An operator must be able to oil a running gear through the side of its aluminium housing, without opening it. This part carries the drops from outside to a slot in a moving connecting rod.

Take depths from the housing's outer face, along the hole. There is a counterbore 5.8 mm wide and 1.8 deep, then an M4 thread to the chamber wall at 7.5 mm. The rod lies from 14 to 19 mm deep. Its slot is 4 mm wide, and with the rod at the top the slot's round lower end is centred on our hole. From there the rod moves 1.6 mm down, and 0.2 mm to each side, about 200 times a second. The part must never touch it.

No load but vibration. We need 300 a year.

Oil that drips short of the rod is lost in the chamber, so the spout reaches 15 mm deep, 1 mm into the rod's slot. At 3 mm diameter it has 0.5 mm below and at each side with the rod at the top, and still 0.3 mm when the rod swings aside.

A 1.4 mm way runs the whole length, and its mouth is opened at 45° to take an oiler's tip. The M4 thread ends flush with the chamber wall, behind a relief under the head. The head is 5.5 mm across and 1.8 high, so it lies level in its counterbore. It has a slot 1 mm wide for a screwdriver.

Vibration would shake a screw with a bare thread loose. At 0.7 mm pitch, 1.4 turns back it out by 1 mm; the spout has then left the rod's slot, and the oil is lost. So the M4 thread carries a locking patch, put on before the screw is fitted.

Brass turns cleanly at this size. Spout, thread and half of the oil way are made from the bar; then the part is turned round for the head, the other half and the slot. Drilling from both ends halves the depth of a thin hole.

The part in build123d (millimetres):

```python
"""Oil screw. Heights run outward from the spout's tip at z = 0; the housing's outer face is at z = 15. The M4 thread carries a locking patch, which is not modelled."""

from build123d import *

LEAD = 0.5  # lead-in chamfer
EDGE = 0.3  # chamfer on small pieces
OIL_HEAD = 5.5
OIL_HEAD_H = 1.8
OIL_SLOT = 1
OIL_L, OIL_THREAD, OIL_SPOUT, OIL_WAY = 15, 5.7, 3, 1.4
OIL_RELIEF = (OIL_SPOUT, OIL_L - OIL_HEAD_H - 1.2, OIL_L - OIL_HEAD_H)
OIL_TIP = OIL_RELIEF[2] - OIL_THREAD
OIL_OUT = [(OIL_SPOUT, 0, EDGE), (OIL_SPOUT, OIL_TIP), (4, OIL_TIP + LEAD), (4, OIL_RELIEF[2]), (OIL_HEAD, OIL_RELIEF[2]), (OIL_HEAD, OIL_L, EDGE)]
OIL_IN = [(OIL_WAY, 0), (OIL_WAY, OIL_L, LEAD)]
DOWN = (Align.CENTER, Align.CENTER, Align.MAX)


def chamfered(outline):
    """A turned outline as (diameter, height) points, with its chamfers worked in. Both ends meet a square face."""
    points = []
    for k, (d, z, *size) in enumerate(outline):
        if not size:
            points.append((d, z))
            continue
        c = size[0]
        for step in (-1, 1):
            if 0 <= k + step < len(outline):
                d1, z1 = outline[k + step][:2]
                points.append((d, z + step * c) if d1 == d else (d + (2 * c if d1 > d else -2 * c), z))
            else:
                points.append((d - 2 * c, z))
    return points


def bore_chamfered(outline):
    """The same for a bore, whose mouths open outward."""
    return [(-d, z) for d, z in chamfered([(-d, *rest) for d, *rest in outline])]


def half_section(outside, inside=None):
    """The sketch that a turned piece is revolved from."""
    outer = chamfered(outside)
    inner = bore_chamfered(inside) if inside else [(0, outer[0][1]), (0, outer[-1][1])]
    with BuildSketch(Plane.XZ) as section:
        Polygon(*[(d / 2, z) for d, z in outer + inner[::-1]], align=None)
    return section.sketch


def groove(root, z0, z1):
    """The section of a groove or thread relief."""
    return half_section([(root + 6, z0), (root + 6, z1)], [(root, z0), (root, z1)])


with BuildPart() as screw:
    revolve(half_section(OIL_OUT, OIL_IN), Axis.Z)
    revolve(groove(*OIL_RELIEF), Axis.Z, mode=Mode.SUBTRACT)
    with Locations((0, 0, OIL_L)):
        Box(2 * OIL_HEAD, OIL_SLOT, OIL_HEAD_H / 2, align=DOWN, mode=Mode.SUBTRACT)

result = screw.part
```
